- 2,400 a year, two per pump unit. It closes a pump's outer end and carries its swash plate and shaft bearing. The front one also holds the 140 kg unit.
- Datum: shaft axis at the casing joint; y outward, z up.
- Casing: 160 mm bore, inward from y 0; M20 tie bolts x ±67, z ±80; 8 mm locating dowel x 0, z 91.
- Swash plate: R60 rockers, x 33 to 61 on both sides, tilting 0 to 16° about y −70. The pistons push with 70 kN, 58 kN on the delivery-side rocker.
- Oil at 343 bar arrives at x −50 or +50, z −88.
- Roller bearing 40 x 90 x 23, from y −1.
- End cover: 90 mm spigot, 128 mm disc seated at y 31, M6 screws at R56.
- Flywheel housing: flat face y 36, spigot 160 x 8, four 22 mm holes at R112, 30° off horizontal.
- M16 least-flow screw, z 114, 15.5 kN.

Sand-cast ductile iron gives the mounting flange and the cradle for 70 kN in one piece.

The cradle is a plain R60 trough, open at both sides so that a cutter and a grinding wheel can pass through. With 58 kN on one rocker, friction works against the servo. Delivery oil therefore fills a 20 x 32 mm pocket under it: 598 mm² × 34.3 MPa = 20.5 kN, and the film round the pocket adds to that. The pocket sits 12 mm above the shaft, because the load climbs to 60 × sin 16° = 16.5 mm at full tilt. Both sides have a pocket and drillings, so one part suits either end.

Holes beside the rockers take dowels that keep the plate central. The bearing and cover share one 90 mm bore. The flange is 36 mm thick, and the tie bolt heads are sunk 24 mm into it, so the mounting face stays flat.

The part in CadQuery (millimetres):

```python
"""Swash support.

Here z runs outward along the shaft from the middle of the valve block, so the casing joint is at z 234, and y is up.
Names in _Y are stations along z, names in _Z heights along y. x is reversed, but the part is the same on both sides.
"""

from math import cos, radians, sin, sqrt, tan
import cadquery as cq

AXIS_Z = 101
DRAFT = 1.2
PLAY = 0.04
LIGHT_PRESS = 0.012
LEAD_IN, LEAD_SLOPE = 2, tan(radians(30))  # at the mouth of each bore that an O-ring enters
M6 = (6, 1)
M16 = (16, 2)
M8_FINE = (8, 1)
OIL_D = 5
PIVOT_Y = 164
ROLLER_OD = 90
ROLLER_Y = 233
CRADLE_R = 60
ROCKER_X = (33, 61)
POCKET, POCKET_Z, POCKET_Y = (20, 32, 7), 12, PIVOT_Y + CRADLE_R + 1  # delivery oil under the loaded rocker carries half of its load
CRADLE_LINE_X, CRADLE_LINE_Z, CRADLE_FEED_Y, CRADLE_FEED_Z = 50, -88, 241, 0  # the oil's way there
CRADLE_LINES = (-CRADLE_LINE_X, CRADLE_LINE_X)  # casing and support suit either pump; the valve block feeds the delivery side only
GUIDES = (-65.5, 65.5)  # dowels beside the rockers keep the swash plate in the middle of its cradle
SERVO_Z = 114
CASING_Y = 234
FLANGE_Y = 270
SPIGOT_Y = 278
CROWN_R = 139
TIE_X = 67
TIE_Z = 80
TIE_SEAT_Y = 246
OUTER_MOUTH = 160
CRADLE_Y = 214
DOWEL_Z = 91
SPIGOT_D, MOUNT_R, MOUNT_ANGLE, MOUNT_HOLE, EAR = 160, 112, 30, 22, (121, 70)  # to the flywheel housing
COVER_Y = 265
COVER_R = 64
COVER_SCREW_R = 56


def level(z):
    return cq.Workplane("XY", origin=(0, 0, z))


def tapped(at, thread, depth, drilled=None):
    """Tapped holes at the points of a workplane, against its normal."""
    d, pitch = thread
    core = at.circle((d - pitch) / 2).extrude(-(drilled or depth + 3 * pitch))
    return core.union(at.circle(d / 2).extrude(-depth))


def polar(r, angle):
    return r * cos(radians(angle)), r * sin(radians(angle))


def leg(hypotenuse, side):
    return sqrt(hypotenuse**2 - side**2)


NUT_SEAT_Y = FLANGE_Y - 14
SUPPORT_GROOVE = (OUTER_MOUTH / 2 - 2.3, CASING_Y - 7, CASING_Y - 3)  # radius, from, to
SUPPORT_BORE = [(COVER_R + 1, SPIGOT_Y), (COVER_R + 1, COVER_Y), (ROLLER_OD / 2 + LEAD_IN * LEAD_SLOPE, COVER_Y), (ROLLER_OD / 2, COVER_Y - LEAD_IN),
                (ROLLER_OD / 2, ROLLER_Y), (39, ROLLER_Y), (39, ROLLER_Y - 2), (30, ROLLER_Y - 2), (30, CRADLE_Y)]


def groove(r, start, end):
    return level(start).circle(r + 10).circle(r).extrude(end - start)


def flange_outline():
    half = [(82, -AXIS_Z), (EAR[0], -EAR[1]), (EAR[0] - 5, -36), (100, 0), (EAR[0] - 5, 36), EAR, (80, leg(CROWN_R, 80))]
    other = [(-x, y) for x, y in half[::-1]]
    flange = cq.Sketch()
    for a, b in zip(half, half[1:]):
        flange.segment(a, b)
    flange.arc(half[-1], (0, CROWN_R), other[0])
    for a, b in zip(other, [*other[1:], half[0]]):
        flange.segment(a, b)
    return flange.assemble().vertices().fillet(8).reset()


support = (
    level(CASING_Y).placeSketch(flange_outline()).extrude(FLANGE_Y - CASING_Y, taper=DRAFT)
    .union(level(CRADLE_Y).circle((OUTER_MOUTH - PLAY) / 2).extrude(CASING_Y - CRADLE_Y))
    .union(level(FLANGE_Y).circle((SPIGOT_D - PLAY) / 2).extrude(SPIGOT_Y - FLANGE_Y))
    .faces("<Z or >Z").edges().chamfer(1.5)
)
bore = cq.Workplane("XZ").polyline([(0, SPIGOT_Y), *SUPPORT_BORE, (0, CRADLE_Y)]).close().revolve(360, (0, 0, 0), (0, 1, 0))
support = support.cut(bore).cut(groove(*SUPPORT_GROOVE))

# the cradle
support = support.cut(cq.Workplane("YZ", origin=(0, 0, PIVOT_Y)).circle(CRADLE_R).extrude(OUTER_MOUTH, both=True))
pockets = (
    level(CRADLE_Y).pushPoints([(s * sum(ROCKER_X) / 2, POCKET_Z) for s in (1, -1)])
    .rect(*POCKET[:2]).extrude(POCKET_Y - CRADLE_Y)
    .edges("|Z").fillet(POCKET[2])
)
support = support.cut(pockets)

# ties, flywheel housing screws and servo
support = (
    support.copyWorkplane(level(FLANGE_Y))
    .rarray(2 * TIE_X, 2 * TIE_Z, 2, 2).cboreHole(22, 32, FLANGE_Y - TIE_SEAT_Y)
    .copyWorkplane(level(FLANGE_Y))
    .rarray(*polar(2 * MOUNT_R, MOUNT_ANGLE), 2, 2).hole(MOUNT_HOLE)
    .copyWorkplane(level(FLANGE_Y))
    .pushPoints([(0, SERVO_Z)]).cboreHole(M16[0], 38, FLANGE_Y - NUT_SEAT_Y)
)

# cover screws and dowels
support = (
    support.cut(tapped(level(COVER_Y).polarArray(COVER_SCREW_R, 45, 360, 4), M6, 12))
    .cut(level(CASING_Y).center(0, DOWEL_Z).circle(8.2 / 2).extrude(8))
    .cut(level(CRADLE_Y).pushPoints([(x, 0) for x in GUIDES]).circle((8 - LIGHT_PRESS) / 2).extrude(20))
)

# oil drillings to the cradle; a taper plug shuts each cross drilling
plugs = cq.Workplane("XZ", origin=(0, -AXIS_Z, 0)).pushPoints([(x, CRADLE_FEED_Y) for x in CRADLE_LINES])
support = (
    support.cut(level(CASING_Y).pushPoints([(x, CRADLE_LINE_Z) for x in CRADLE_LINES]).circle(OIL_D / 2).extrude(CRADLE_FEED_Y - CASING_Y))
    .cut(tapped(plugs, M8_FINE, 9, 11))
    .cut(plugs.circle(4 / 2).extrude(-(AXIS_Z + CRADLE_FEED_Z + 2.5)))
    .cut(level(CRADLE_Y).pushPoints([(x, CRADLE_FEED_Z) for x in CRADLE_LINES]).circle(4 / 2).extrude(CRADLE_FEED_Y - CRADLE_Y))
)

result = support
```
